This plate closes the gearbox of a steered drive wheel and hangs it from a slewing bearing; 150 a year. The origin is the motor's axis, x toward a second shaft 76 mm away, heights from the gearbox rim. The rim has M8 threads 71 mm from the second shaft at ±30° and ±90°, two more at (-19, ±32), and 6 mm dowels at (111.5, 61.5) and (-37, 0). The oil room reaches 64 mm round the second shaft. At 12 mm up sits the bearing's turning ring, with six M8 screws on a 138 mm circle from 30° and dowels at 0° and 180°. Its fixed ring, 168 to 228 mm in diameter, starts at 14 mm. The motor's 44 mm nose seals with an O-ring. An M10 breather and a 16 mm stop pin at (126, 0) are carried too. Wheel loads: 5 kN up, 0.7 kNm tilting.

All wheel load passes through this plate, so I make it from S355 rather than a light cover. The blank is laser-cut from 12.7 plate and faced on both sides to 12, which gives two flat, parallel joints.

The outline is two circles, radius 88 round the motor and 81 round the second shaft, joined by tangents. It covers the oil room with 17 to spare and leaves 23 of metal outside the stop pin.

The six bearing screws thread into the plate. Tilting pulls the worst one with about 2 x 0.7 kNm / (6 x 69 mm) = 3.4 kN, which 11 mm of engaged M8 thread in steel holds.

Only 2 mm separate the lid from the fixed ring that it turns under, so the screws into the gearbox are countersunk. They set the lid's radius round the second shaft. With 78, the four countersinks there would break out through the lid's edge by up to 2 mm: they are 17.9 wide, and their centres would lie only 7 to 7.6 inside it. The 81 leaves 1 mm of metal outside them. The motor's bore has a 60° chamfer, 1 wide, that leads the O-ring in. The dowel holes are reamed.

The model, in CadQuery:

```python
"""Gear lid."""

import math
import cadquery as cq

CLEARANCE = {3: 3.4, 4: 4.5, 5: 5.5, 6: 6.6, 8: 9, 10: 11, 12: 13.5, 16: 17.5}
SIDES = (1, -1)
GEAR_MODULE = 2
PINION_TEETH = 17
WHEEL_TEETH = 59
LAY_X = GEAR_MODULE * (PINION_TEETH + WHEEL_TEETH) / 2
LID_H = 12
LID_HOLES = [(LAY_X + 71 * math.cos(math.radians(a)), 71 * math.sin(math.radians(a))) for a in (-90, -30, 30, 90)] + [(-19, s * 32) for s in SIDES]
LID_DOWELS = [(LAY_X + 71 / 2, 71 * math.sin(math.radians(60))), (-37, 0)]
LID_PIN = 6
SLEW_INNER_PCD = 138
STOP_R = 126
MOTOR_NOSE = 44
STOP_PIN = 16
BREATHER_ANGLE = 11
O_RING_LEAD = 1


def polar(r, angle):
    return r * math.cos(math.radians(angle)), r * math.sin(math.radians(angle))


def circle_of(pcd, count, start=0):
    return [polar(pcd / 2, start + 360 * k / count) for k in range(count)]


def hull(r0, r1, length):
    """Two circles on the x axis and the tangents between them."""
    angle = math.degrees(math.acos((r0 - r1) / length))
    (ax, ay), (bx, by) = polar(r0, angle), polar(r1, angle)
    return (
        cq.Workplane("XY")
        .moveTo(ax, ay)
        .threePointArc((-r0, 0), (ax, -ay))
        .lineTo(length + bx, -by)
        .threePointArc((length + r1, 0), (length + bx, by))
        .close()
    )


result = (
    hull(88, 81, LAY_X)  # leaves 1 of metal outside the countersinks
    .extrude(LID_H)
    .faces(">Z")
    .workplane(origin=(0, 0, LID_H))
    .pushPoints(circle_of(SLEW_INNER_PCD, 6, 30))
    .hole(8)
    .pushPoints(LID_DOWELS + circle_of(SLEW_INNER_PCD, 2))
    .hole(LID_PIN)
    .pushPoints([(STOP_R, 0)])
    .hole(STOP_PIN)
    .pushPoints([polar(STOP_R - 2, BREATHER_ANGLE)])
    .hole(10)
    # Countersunk holes for ISO 10642 screws.
    .pushPoints(LID_HOLES)
    .cskHole(CLEARANCE[8], 2 * 1.12 * 8, 90)
    .pushPoints([(0, 0)])
    .cskHole(MOTOR_NOSE, MOTOR_NOSE + 2 * O_RING_LEAD, 60)
)
```
